In the crimping tool of an automatic wire-processing machine, a spring pulls the terminal feed lever forward after each crimp, up to 1,800 times an hour, and this part holds the spring's fixed end out to the left of the tool's body. It starts from a horizontal hole in the body's left face, 8.00 mm in diameter and 15 mm deep, and 87 mm to the left of that face it holds a 3 mm grooved pin, driven 8 mm in from the front, whose neck carries the spring's eye 10 mm in front of the hole's axis. The spring's other end lies 95 mm to the right of this eye, 44 mm higher and 11 mm further forward, and pulls with up to about 40 N; the tool works indoors, and we need 120 parts a year.

The spring's eye has to hang far out from the body under a small, steady pull, so a plain round rod will do. I take 9 mm bright bar of C45, 103 mm long, turn down only the shank, and blacken it. At 9 mm the bar is deep enough for the 8 mm that the pin is driven in.

The shank is 8.025 mm by 12 mm, a press fit of 0.025 mm. It ends 3 mm short of the hole's bottom, so the shoulder seats on the body. The spring helps: 40 × 95 / 105 = 36 N pushes the rod into its hole.

Bending is worst where the shank enters the body. The moments are 17 × 87 = 1,480 N mm upward and 4.2 × 87 + 36 × 10 = 730 N mm forward, together 1,650. On a section modulus of 50 mm³ that is 33 MPa, so nothing needs hardening.

The pin's 3 mm hole is drilled right through, 4 mm from the rod's end.

The part in OpenSCAD (millimetres):

```openscad
// Spring rod, drawn upright: z = 0 is the shoulder, which seats on the body's left face; z points left, away from the body, and x to the back.
// SPRING_POST (right, up) and TOOL_BODY_X (left and right faces) are measured in the tool, from the crimp.

$fn = 96;

DRIVEN = 0.025;

SPRING_POST = [-143, 26];
TOOL_BODY_X = [-56, 28];
SPRING_ROD_BAR = 9;
SPRING_ROD_SHANK = [8, 12];  // diameter, length
SPRING_PIN = 3;

edge = 0.5;
pin_z = TOOL_BODY_X[0] - SPRING_POST[0];
top = pin_z + 4;
shank_r = (SPRING_ROD_SHANK[0] + DRIVEN) / 2;
bar_r = SPRING_ROD_BAR / 2;

difference() {
    // Shank and bar, chamfered at both ends
    rotate_extrude()
        polygon([
            [0, -SPRING_ROD_SHANK[1]],
            [shank_r - edge, -SPRING_ROD_SHANK[1]],
            [shank_r, -SPRING_ROD_SHANK[1] + edge],
            [shank_r, 0],
            [bar_r, 0],
            [bar_r, top - edge],
            [bar_r - edge, top],
            [0, top]
        ]);

    // Cross hole for the spring pin
    translate([0, 0, pin_z])
        rotate([0, 90, 0])
            cylinder(d = SPRING_PIN, h = SPRING_ROD_BAR + 2, center = true);
}
```
